- Carries a robot hand on a bench stand and tilts by hand through 90°, from fingers level to fingers up. Its weight is not limited.
- Datum: the hinge axis.
- Hinge: an M8 stud through a fork 52.4 mm wide, with a 0.2 mm shim ring on each side. The fork's floor is 19.2 mm below the axis.
- Stop: a 4 mm screw end stands 4 mm in from the left shim plane (seen from behind), 11.8 mm from the axis and 14° above horizontal to the rear. It must stop the tilt at both ends.
- Wrist flange: its face is 18 mm in front of the axis and its centre 40.5 mm above. It has a 20 mm pilot 1.5 mm high, four M3 screws on a 44 mm circle at 45°, reaching 5.4 mm in, and a 3 mm dowel 15 mm below centre, 3 mm in.
- Load: a 0.75 kg hand centred 60 mm ahead of the face, plus 12.5 N at 190 mm.
- Five a year, used indoors.

The load turns the hinge with about 3.2 N m. Weight is free, so I mill the bracket from mild steel, which takes the clamping of the fork, and zinc plate it.

A barrel 32 mm across and 52 mm long fills the fork between its shims. A plate 5 mm thick rises from it. Over its 52 mm width it bends to 3,200 / 217 = 15 MPa. A pad 2 mm high and 50 mm across brings the wrist face forward and gives the M3 threads 7 mm of length.

The stop runs in a curved slot 4.5 mm wide and 4.5 mm deep in the barrel's end. The slot's ends are set so that a 4 mm screw travels exactly 90°, and 1.9 mm of wall remains outside it.

The profile is cut half from each side, 26 mm deep. The 4.5 mm radius between plate and barrel leaves room for a stout cutter.

CAD program (OpenSCAD, mm):

```openscad
/*
Stand bracket, drawn with the fingers level.

The origin lies 41.3 mm in front of the hinge axis and 142 mm below it, midway along the barrel.
x (FORWARD) runs to the rear of the stand, and z is up.
*/

$fn = 144;
eps = 0.01;

WRIST_Z = 182.5;
HINGE_CLEAR = 8.2;
REAM_STOCK = 0.2;  // the drill is that much smaller than the reamer, and goes that much deeper
REAM_ROOM = 0.5;
LEAD_IN = 0.3;
PAD_X = 23.3;
WRIST_PILOT = [20, 1.5];
WRIST_PIN_D = 3;  // clocks the hand on its stand
WRIST_PIN_L = 6;
WRIST_PIN_Z = -15;
FLANGE_R = 22;
FLANGE_SCREW_D = 3;
HINGE_X = 41.3;
HINGE_Z = 142;
BARREL_R = 16;
BARREL_Y = 26;
BRACKET_T = 5;
BRACKET_BLEND = 4.5;
PAD_D = 50;
STOP_R = 11.8;
STOP_ANGLE = 14;
STOP_SLOT = [4.5, 4.5];
TILT = 90;

BRACKET_X = HINGE_X - BARREL_R;

function polar(r, angle) = [r * cos(angle), r * sin(angle)];

// A hole along +z that opens at z = 0.
module drill(d, depth) {
    translate([0, 0, -eps])
        cylinder(d = d, h = depth + eps);
}

// An H7 bore with its lead-in.
module seat(d, depth) {
    drill(d, depth);
    translate([0, 0, -eps])
        cylinder(r1 = d / 2 + LEAD_IN + eps, r2 = d / 2 - eps, h = LEAD_IN + 2 * eps);
}

// Places a tool at x, y, z, with its z axis pointing FORWARD.
module forward(x, y, z) {
    translate([x, y, z])
        rotate([90, 0, 90])
            children();
}

module slot_arc(r, from, to, width) {
    steps = 48;
    angles = [for (i = [0 : steps]) from + (to - from) * i / steps];
    polygon(concat(
        [for (i = [0 : steps]) polar(r + width / 2, angles[i])],
        [for (i = [steps : -1 : 0]) polar(r - width / 2, angles[i])]
    ));
    for (angle = [from, to])
        rotate(angle)
            translate([r, 0])
                circle(d = width);
}

// The barrel in x and z, with the blend that runs into the plate.
module barrel_profile() {
    blend_x = BRACKET_X + BRACKET_T + BRACKET_BLEND;
    blend_z = HINGE_Z + sqrt(pow(BARREL_R + BRACKET_BLEND, 2) - pow(HINGE_X - blend_x, 2));
    inside_x = BRACKET_X + BRACKET_T / 2;

    translate([HINGE_X, HINGE_Z])
        circle(r = BARREL_R);
    difference() {
        polygon([
            [inside_x, HINGE_Z],
            [HINGE_X, HINGE_Z],
            [blend_x, blend_z],
            [inside_x, blend_z]
        ]);
        translate([blend_x, blend_z])
            circle(r = BRACKET_BLEND);
    }
}

module body() {
    rotate([90, 0, 0])
        linear_extrude(2 * BARREL_Y, center = true)
            barrel_profile();

    forward(BRACKET_X, 0, 0)
        linear_extrude(BRACKET_T) {
            translate([-BARREL_Y, HINGE_Z])
                square([2 * BARREL_Y, WRIST_Z - HINGE_Z]);
            translate([0, WRIST_Z])
                circle(r = BARREL_Y);
        }

    // the pad under the wrist flange
    forward(PAD_X, 0, WRIST_Z)
        cylinder(d = PAD_D, h = BRACKET_X - PAD_X + 1);
}

// the stop screw runs free in this slot, and meets its ends
module stop_slot() {
    spare = (STOP_SLOT[0] - 4) / 2 / STOP_R * 180 / PI;
    translate([HINGE_X, -BARREL_Y + STOP_SLOT[1], HINGE_Z])
        rotate([90, 0, 0])
            linear_extrude(STOP_SLOT[1] + eps)
                slot_arc(STOP_R, STOP_ANGLE + spare, STOP_ANGLE + TILT - spare, STOP_SLOT[0]);
}

module bracket_holes() {
    translate([HINGE_X, 0, HINGE_Z])
        rotate([90, 0, 0])
            cylinder(d = HINGE_CLEAR, h = 2 * BARREL_Y + 2 * eps, center = true);

    for (angle = [45 : 90 : 315])
        forward(PAD_X, 0, WRIST_Z)
            translate(polar(FLANGE_R, angle))
                drill(FLANGE_SCREW_D, BRACKET_X + BRACKET_T - PAD_X + eps);

    forward(PAD_X, 0, WRIST_Z)
        seat(WRIST_PILOT[0], WRIST_PILOT[1] + 0.5);

    forward(PAD_X, 0, WRIST_Z + WRIST_PIN_Z) {
        drill(WRIST_PIN_D, WRIST_PIN_L / 2 + 0.2);
        drill(WRIST_PIN_D - REAM_STOCK, WRIST_PIN_L / 2 + 0.2 + REAM_ROOM);
    }
}

difference() {
    body();
    stop_slot();
    bracket_holes();
}
```
